- Closes the outer end of a track wheel's dry bearing against grit and water. It turns with the wheel.
- Measure from the wheel's flat outer face, outward.
- Inside stands the fixed axle's end: a disc 36 mm across up to 4.8 mm, then an M10 hexagon head, 16 mm across flats, up to 13.2 mm. Nothing may touch them.
- The wheel's metal is solid between 33 and 80 mm diameter and can be drilled and tapped there.
- Eight 30 mm holes in the wheel, on a 114 mm circle, must stay open.
- It must stay inside the body skirts, which run at least 40 mm out.
- Stones and rubble strike the cap. Fire heats it to nearly 1000 °C, so no rubber or grease.
- It must come off to service the bearing.
- 600 a year.

Rubble and heat rule out a thin pressed-in cover, so the cap is turned from heat-resistant stainless 310S bar and screwed on. Common 304 would scale away at nearly 1000 °C.

Its cavity is 40 mm across, 2 mm clear of the axle's disc all round, and narrows to 35 mm at the bottom. It is 14 mm deep, which leaves 0.8 mm over the bolt head. The end is 5 mm thick, and the crown is chamfered so that stones glance off. The cap stands 19 mm high, far inside the skirt.

The flange is 3 mm thick and 79 mm across, so it stops short of the wheel's open holes, which begin at 84 mm. Eight 4.5 mm holes on a 68 mm circle take M4 screws into the solid hub. The mill drills them, and cuts eight scallops that leave the flange as one lobe per screw.

CAD program (FreeCAD, mm):

```python
"""Hub cap."""

import math
import FreeCAD as App
import Part
from FreeCAD import Vector

WHEEL_HOLES = 8
CAP_PCD = 68


def polar(centre, r, angle):
    return centre[0] + r * math.cos(math.radians(angle)), centre[1] + r * math.sin(math.radians(angle))


def circle_of(count, pcd, start=0):
    return [polar((0, 0), pcd / 2, start + 360 * k / count) for k in range(count)]


def holes(d, points, span):
    """Cylinders to cut along z, from span[0] to span[1]."""
    return [Part.makeCylinder(d / 2, span[1] - span[0], Vector(x, y, span[0])) for x, y in points]


CAP_T, CAP_R, CAP_SCALLOP, SCALLOP_PCD = 3, 39.5, 24, 84

flange = Part.makeCylinder(CAP_R, CAP_T)
flange = flange.cut(holes(CAP_SCALLOP, circle_of(WHEEL_HOLES, SCALLOP_PCD), (0, CAP_T)))

dome = Part.makeCylinder(27, 9).multiFuse([
    Part.makeCylinder(23, 5, Vector(0, 0, 9)),
    Part.makeCone(23, 18, 5, Vector(0, 0, 14)),
])
cavity = Part.makeCylinder(20, 11).multiFuse([
    Part.makeCone(20, 17.5, 2.5, Vector(0, 0, 11)),
    Part.makeCylinder(17.5, 0.5, Vector(0, 0, 13.5)),
])

cap = flange.fuse(dome).removeSplitter()
cap = cap.cut(cavity.removeSplitter())
cap = cap.cut(holes(4.5, circle_of(WHEEL_HOLES, CAP_PCD, 180 / WHEEL_HOLES), (0, CAP_T)))

result = cap.removeSplitter()
Part.show(result)
```
